Three folding blades swing between the lower hub of a drone's rotor and this part, which holds the upper ends of their pivots.

Positions are from the shaft's axis:
- Three blade pivots at 19 mm radius, 120 degrees apart. Each has an M4 screw through a 6 mm bush, entering from above.
- Three hub posts, 8 mm across, at 13 mm radius, midway between the pivots. M3 screws pass down through them. The part rests on the posts.
- A silicone pad, 13 mm across, lies round each pivot and presses up with about 50 N.

At full thrust each blade pulls outward with 780 N, half of it on this part. The rotor turns at up to 3,200 rpm, outdoors, so it must be light and symmetrical. A year's build takes 160.

A flat plate does the whole job: it ties three pivots to three posts. Laser cutting gives the outline and all six holes in one operation, so they stay true to each other and the balance is good.

The outline is a 34 mm disc, which just covers the posts, with a 13 mm lobe over each pivot to back the whole silicone pad. Fillets of 4 mm ease the lobes' roots. The pivot holes are 4.2 mm, close on the M4 screws, because they locate the blades; the post holes are 3.4.

At 2.5 mm thick, the pressure under a pivot screw is 390 / (4 x 2.5) = 39 MPa. A softer aluminium would bear that. I still use 7075-T6, since a lost blade means a lost aircraft and the plate is small. Each pivot keeps 4.4 mm of metal outside its hole.

The part in OpenSCAD (millimetres):

```openscad
// Hub plate.

$fn = 96;

FLANGE_SCREWS = 26;
BLADES = 3;
PIVOT_R = 19;
HUB_D = 34;
HUB_LOBE = 13;
HUB_PLATE_THICK = 2.5;
CLEAR_3 = 3.4;
eps = 0.01;

// Points evenly spaced on a circle of diameter d.
function polar(d, count, start = 0) =
    [for (k = [0 : count - 1]) let (a = start + 360 * k / count) d / 2 * [cos(a), sin(a)]];

PIVOTS = polar(2 * PIVOT_R, BLADES);
HUB_POSTS = polar(FLANGE_SCREWS, BLADES, 180 / BLADES);

// Round bosses along z.
module rods(d, z0, z1, spots = [[0, 0]]) {
    for (p = spots)
        translate([p[0], p[1], z0])
            cylinder(d = d, h = z1 - z0);
}

module holes(d, z0, z1, spots = [[0, 0]]) {
    rods(d, z0 - eps, z1 + eps, spots);
}

module hub_plan() {
    offset(r = -4) offset(delta = 4) {
        circle(d = HUB_D);
        for (p = PIVOTS)
            translate(p) circle(d = HUB_LOBE);
    }
}

difference() {
    linear_extrude(HUB_PLATE_THICK) hub_plan();
    holes(CLEAR_3, 0, HUB_PLATE_THICK, HUB_POSTS);
    holes(4.2, 0, HUB_PLATE_THICK, PIVOTS);
}
```
